Two gripper arms close on a blade, and a pair of equal gears keeps them moving alike. One gear sits on each arm. Depths are from the arm tube's rear face.

- Pivot shafts: 25 mm, 130 mm apart.
- A 6 mm lever is welded to the tube's rear face and drives the gear. It has a 38 mm radius round the pivot and runs outward; leave 6 mm round it for the weld.
- A bush flange stops the gear at 16 mm, and a fixed plate stands at 19 mm.
- The other gear lies 113 to 128 degrees round from the lever. The swing is 14.5 degrees.
- Worst torque 497 N m, when one jaw bears alone.
- The same gear must fit both arms.
- Six a year.

Equal gears at 130 mm centres have a 65 mm pitch radius, so 497 N m is 7.65 kN on one tooth. With only 15 mm of width to be had, strength must come from coarse teeth and good steel. Module 5 with 26 teeth gives 295 MPa at the root. Quenched and tempered 42CrMo4 yields at about 750 MPa, and it can still be hobbed as bought, so nothing distorts in hardening.

The lever takes up part of that width. I mill a 5 mm recess for it, 44 mm in radius and open on the lever's side. The half that meshes keeps its full 15 mm.

Four reamed holes on a 26 mm radius take 8 mm dowels from the lever, each passing 4.8 kN of the torque. They are 7.98 mm, so the dowels stay tight. The teeth are turned a quarter pitch from the holes, which lets one gear serve both arms.

The model, in CadQuery:

```python
"""Arm gear. z = 0 lies 1 mm behind the arm tube's rear face, +Z points to the bush flange, and +X is the lever's side."""

import math
import cadquery as cq

TIGHT = 0.02  # comes off a reamed hole that grips its dowel


def polar(radius, angle):
    return radius * math.cos(math.radians(angle)), radius * math.sin(math.radians(angle))


BACKLASH = 0.15
PIVOT_D = 25
LEVER_ROOT = 38
GEAR_MODULE, GEAR_TEETH, GEAR_T = 5, 26, 15  # quenched and tempered plate, 30 HRC as sold: the teeth pass the actuator's whole torque when one jaw bears alone
GEAR_D, GEAR_ROOT_R = GEAR_MODULE * (GEAR_TEETH + 2), 0.5 * GEAR_MODULE  # the root fillet that the hob generates
GEAR_SEAT, GEAR_SEAT_D = 5, 2 * (LEVER_ROOT + 6)  # a recess takes the rear lever and its weld; the half of the rim that meshes keeps its full width
DOWEL_R, DOWEL, DOWEL_ANGLES = 26, (8, 14), range(0, 360, 90)  # hardened dowels pass the torque from rear lever to gear
DOWEL_HOLE = DOWEL[0] - TIGHT  # reamed under size, so that the dowels cannot creep out
GEAR_PHASE = 90 / GEAR_TEETH  # a quarter pitch, so that one gear serves both arms


def tooth_gap(module, teeth, height, root_r):
    """20 degree involute gap, centred on +X."""
    pitch = module * teeth / 2
    base, root, tip = pitch * math.cos(math.radians(20)), pitch - 1.25 * module, pitch + 1.1 * module

    def roll(r):
        angle = math.acos(base / r)
        return math.degrees(math.tan(angle) - angle)

    def flank(r, side):
        half = 90 / teeth + math.degrees(BACKLASH / 2 / pitch) + roll(max(r, base)) - roll(pitch)
        return polar(r, side * half)

    return (
        cq.Workplane("XY")
        .moveTo(*flank(root, -1))
        .threePointArc(flank(pitch, -1), flank(tip, -1))
        .lineTo(*flank(tip, 1))
        .threePointArc(flank(pitch, 1), flank(root, 1))
        .close()
        .extrude(height)
        .edges("|Z").edges("<X").fillet(root_r)
    )


gear = (
    cq.Workplane("XY")
    .circle(GEAR_D / 2).extrude(GEAR_T)
    .cut(cq.Workplane("XY").circle(GEAR_SEAT_D / 2).extrude(GEAR_SEAT))
    .cut(cq.Workplane("XY").box(GEAR_D, 2 * GEAR_D, GEAR_SEAT, centered=(False, True, False)))
    .faces(">Z").workplane(origin=(0, 0, GEAR_T))
    .hole(PIVOT_D)
    .faces(">Z").workplane(origin=(0, 0, GEAR_T))
    .pushPoints([polar(DOWEL_R, angle + GEAR_PHASE) for angle in DOWEL_ANGLES])
    .hole(DOWEL_HOLE)
)

# a tooth stands on +X
gap = tooth_gap(GEAR_MODULE, GEAR_TEETH, GEAR_T, GEAR_ROOT_R)
for i in range(GEAR_TEETH):
    gear = gear.cut(gap.rotate((0, 0, 0), (0, 0, 1), (i + 0.5) * 360 / GEAR_TEETH))

result = gear
```
